Cables climb the left side of a machine column, first loose and then in a drag chain, and this part guides both. It is fixed to a 70 mm wide post whose front face is the datum. The chain, 95 mm wide and 45 mm high, runs on a vertical line 48 mm behind that face, and stands 4.5 mm off the trough's floor. Its fixed end sits in a bracket 102 mm wide, its lower edges chamfered 2 mm, held by two M5 screws into the post, 1813 and 1833 mm above the floor. The chain's bend rolls up to 3115 mm. The cables come out of an opening whose top edge is at 790 mm. A bellows passes 12 mm ahead of the datum. The chain weighs 2 kg without its cables, and the hall is dusty. Output is 40 machines a year.

A channel of 2 mm S235 sheet is stiff enough, since it has only to keep a light chain from swaying and the loose cables in place. It is laser-cut, bent along both edges, welded to the post and painted with the column.

The width is 108 mm outside and 104 mm inside, so the 102 mm bracket drops in with 1 mm at each side, and its chamfers clear the 3 mm inside radius of the bends. The front wall then lies 6 mm ahead of the post's face, and 6 mm short of the bellows. Sides 28 mm high overlap the chain by 21.5 mm, nearly half its height.

At 2320 mm long, the trough reaches from 800 to 3120 mm above the floor: from just over the cable opening to just past the bend's highest point. Two 5.5 mm holes let the bracket's screws through into the post, so the post carries the chain's pull and the thin sheet doesn't.

In a plain channel nothing would hold the loose cables over the metre below the bracket, and they could swing out into the chain's moving run. So the rear side has pairs of 6 x 3 mm slots for cable ties, 12 and 22 mm out from the post, at 900, 1150, 1400 and 1650 mm above the floor. The inner slots begin 5.5 mm beyond the bend, so bending doesn't pull them out of shape.

The part in build123d (millimetres):

```python
"""Lift trough. x runs up the post, y to the rear and z out from the post's left side; the origin lies on that side, 1960 mm above the floor and 48 mm behind the post's front face."""

from functools import cache
from build123d import *

COLUMN_X = 585
CLEAR = {4: 4.5, 5: 5.5, 6: 6.6, 8: 9, 10: 11, 12: 13.5, 16: 17.5}


def grid(xs, ys):
    return [(x, y) for x in xs for y in ys]


def both(size):
    return (-size, size)


POST = 70
POST_X = 105
COLUMN_HALF = POST_X + POST / 2
SHEET_T = 2
X_CHAIN = dict(r=80, h=45, w=95, side=10, bar=5, pitch=62, driven=460, anchored=855, screws=grid([20], both(24)))
Z_CHAIN = {**X_CHAIN, "driven": 690, "anchored": 530}
CHAIN_PLAY = 0.5
ANCHOR_T = 4
ANCHOR_SCREWS = grid((-12, -32), [0])
CHAIN_LIFT = SHEET_T + ANCHOR_T + CHAIN_PLAY  # from the underside of a tray to its chain
Z_CHAIN_AT = (COLUMN_X - COLUMN_HALF - CHAIN_LIFT - Z_CHAIN["h"] / 2 - Z_CHAIN["r"], -92, 2375)
Z_TRAY = (2320, 108, 28)
TROUGH_Z = 1960
CABLE_TIE_SLOT = (6, 3)  # up the post, and out from it
CABLE_TIE_ZS, CABLE_TIE_OUTS = (900, 1150, 1400, 1650), (12, 22)  # above the floor; out from the post, clear of the bend
BEND_R = 1.5  # inside radius of bent sheet, in thicknesses


def frame(x_dir, z_dir):
    return lambda x=0, y=0, z=0: Location(Plane((x, y, z), x_dir, z_dir))


top = frame((1, 0, 0), (0, 0, 1))
BELOW = (Align.CENTER, Align.CENTER, Align.MAX)


def spots(face, points, z=0):
    return [face * Pos(x, y, z) for x, y in points]


def drill(face, points, d, depth):
    """Holes into a face. A hole of a thread's own diameter is tapped through."""
    with Locations(*spots(face, points)):
        Cylinder(d / 2, depth, align=BELOW, mode=Mode.SUBTRACT)


def channel(length, width, sides, t=SHEET_T):
    """Bent sheet along x: the web lies on z = 0, both sides stand up."""
    with BuildPart() as sheet:
        with BuildSketch(Plane.YZ):
            with Locations((0, sides)):
                RectangleRounded(width, 2 * sides, (BEND_R + 1) * t)
                RectangleRounded(width - 2 * t, 2 * (sides - t), BEND_R * t, mode=Mode.SUBTRACT)
                Rectangle(width, sides, align=(Align.CENTER, Align.MIN), mode=Mode.SUBTRACT)
        extrude(amount=length / 2, both=True)
    return sheet.part


def anchor_screws(chain, bend):
    """Where a drag chain's end bracket is screwed to its tray, whose x runs toward the chain's bend."""
    return [(bend - chain["anchored"] + along, side) for along, side in ANCHOR_SCREWS]


@cache
def make_lift_trough():
    with BuildPart() as trough:
        add(channel(*Z_TRAY))
        drill(top(z=SHEET_T), anchor_screws(Z_CHAIN, Z_CHAIN_AT[2] - TROUGH_Z), CLEAR[5], SHEET_T)
        with Locations(*[(z - TROUGH_Z, Z_TRAY[1] / 2, out) for z, out in grid(CABLE_TIE_ZS, CABLE_TIE_OUTS)]):  # through the rear side
            Box(CABLE_TIE_SLOT[0], 3 * SHEET_T, CABLE_TIE_SLOT[1], mode=Mode.SUBTRACT)
    return trough.part


result = make_lift_trough()
```
